Hollow spindle of a rotary stage: it joins table, gear wheel and bearing. Heights are from the bearing's lower face.

- Bearing: bore 110 mm, height 0 to 12. Its stationary outer ring starts at 122.5 mm diameter.
- A clamp ring pulls the bearing up from below with twelve M4 screws on a 102 mm circle, first at 15°, reaching 9.8 mm in. The spindle must end 0.2 mm above the datum.
- A fixed ring of 128 mm bore surrounds heights 12 to 18.
- Wheel: bore 124 mm, height 18.5 to 28.5, with six M4 threads on a 140 mm circle at 30° and every 60°. It must run true.
- Table: underside at 42, spigot 99.96 mm and 2 mm long, four M4 screws on 140 mm at 60, 120, 240 and 300°, reaching 8 mm in.
- Clear bore 90 mm.
- Load 540 N down, 20 N m; 108 N m in a stall. 400 a year.

Everything that turns is centred by this piece, so the journal, shoulder and wheel register are turned in one chucking, from 6061-T6 tube. It is then drilled, tapped and anodised with the fits masked.

The journal is 110.01 mm for a light press. The 117 mm shoulder above it touches only the bearing's inner ring. The wheel's register is 124.02 mm, also a light press, so the teeth run true.

A 156 mm flange, 13.5 mm thick, stops the wheel from below and carries the table above. Six counterbores 5 mm deep sink the wheel's screw heads under the table. Four M4 threads between them take the table's screws. A stall asks these four for 108 / 0.07 = 1,540 N; with 3 kN in each screw, friction of 0.15 holds 1,800 N.

A 100 mm recess, 2.2 mm deep, centres the spigot without letting it bottom. The wall at the journal is 10 mm, which leaves room for the twelve M4 threads in its end.

The model, in build123d:

```python
"""Spindle. z = 0 is its lower end, 0.2 above the bearing's lower face; names ending in _Z are heights above the stage's underside."""

from math import cos, radians, sin, tan
from build123d import *

PITCH = {2: 0.4, 3: 0.5, 4: 0.7, 6: 1.0}
CLEAR = {2: 2.4, 3: 3.4, 4: 4.5, 6: 6.6}
CBORE = {3: 6, 4: 8, 6: 11}
POINT = 140  # carbide drills
EDGE = 0.5
WHEEL_H = 10
WHEEL_BORE = 124
WHEEL_SEAT = WHEEL_BORE + 0.02  # m5, so that the teeth run true
WORM_Z = 30
WHEEL_Z = WORM_Z - WHEEL_H / 2
MAIN_ID = 110
MAIN_H = 12
MAIN_Z = 6.5
INNER_SHOULDER = 117
MAIN_JOURNAL = MAIN_ID + 0.01
NIP = 0.2  # the bearing stands proud of its seats by more than its width varies, so that the rings squeeze it
OUTER_PCD = 145
INNER_PCD = 102
CLAMP_SCREWS, CLAMP_TAP = 12, 11
BASE_H = 48
BORE = 90
TABLE_Z = BASE_H + 0.5
SPIGOT_D = 100
SPIGOT_H = 2
BOLT_PCD, BOLT_ANGLES, BOLT_SINK = 140, (60, 120, 240, 300), 5
FLANGE_D, WHEEL_SCREWS = 156, 6
SPINDLE_Z, FLANGE_Z = MAIN_Z + NIP, WHEEL_Z + WHEEL_H


def polar(r, angle):
    return r * cos(radians(angle)), r * sin(radians(angle))


def circle_of(pcd, count, start=0):
    return [polar(pcd / 2, start + 360 * k / count) for k in range(count)]


TABLE_BOLTS = [polar(BOLT_PCD / 2, a) for a in BOLT_ANGLES]
WHEEL_BOLTS = circle_of(BOLT_PCD, WHEEL_SCREWS, 30)
OUTER_BOLTS, INNER_BOLTS = (circle_of(pcd, CLAMP_SCREWS, 180 / CLAMP_SCREWS) for pcd in (OUTER_PCD, INNER_PCD))


def turned(profile):
    """A solid of revolution about z, from (diameter, z) corners."""
    with BuildPart() as part:
        with BuildSketch(Plane.XZ):
            Polygon(*[(d / 2, z) for d, z in profile], align=None)
        revolve(axis=Axis.Z)
    return part.part


def tube(outside, inside, height):
    return turned([(inside, 0), (outside, 0), (outside, height), (inside, height)])


def drilled(d, depth):
    """A drilled hole with its point, below z = 0."""
    return turned([(0, 0), (d, 0), (d, -depth), (0, -depth - d / 2 / tan(radians(POINT / 2)))])


def pilot_depth(m, depth):
    return depth + 2 * PITCH[m]


def tapped(m, depth):
    """A blind tapped hole with its pilot, below z = 0."""
    return drilled(m - PITCH[m], pilot_depth(m, depth)) + tube(m, 0, -depth)


SPINDLE_H = TABLE_Z - SPINDLE_Z
SPINDLE_STEPS = [(MAIN_ID - 2 * EDGE, 0), (MAIN_JOURNAL, EDGE), (MAIN_JOURNAL, MAIN_H - NIP), (INNER_SHOULDER, MAIN_H - NIP),
                 (INNER_SHOULDER, WHEEL_Z - SPINDLE_Z), (WHEEL_SEAT - 2 * EDGE, WHEEL_Z - SPINDLE_Z), (WHEEL_SEAT, WHEEL_Z - SPINDLE_Z + EDGE),
                 (WHEEL_SEAT, FLANGE_Z - SPINDLE_Z), (FLANGE_D, FLANGE_Z - SPINDLE_Z), (FLANGE_D, SPINDLE_H)]
RECESS_H = SPIGOT_H + 0.2
SPINDLE_RECESS = [(SPIGOT_D + 2 * EDGE, SPINDLE_H), (SPIGOT_D, SPINDLE_H - EDGE), (SPIGOT_D, SPINDLE_H - RECESS_H), (BORE, SPINDLE_H - RECESS_H)]

with BuildPart() as spindle:
    add(turned([(BORE, 0), *SPINDLE_STEPS, *SPINDLE_RECESS]))
    with Locations(Pos(Z=SPINDLE_H)):
        with Locations(TABLE_BOLTS):
            Hole(4 / 2)
        with Locations(WHEEL_BOLTS):
            CounterBoreHole(CLEAR[4] / 2, CBORE[4] / 2, BOLT_SINK)
    with Locations(Rot(X=180)), Locations(INNER_BOLTS):
        add(tapped(4, CLAMP_TAP), mode=Mode.SUBTRACT)

result = spindle.part
```
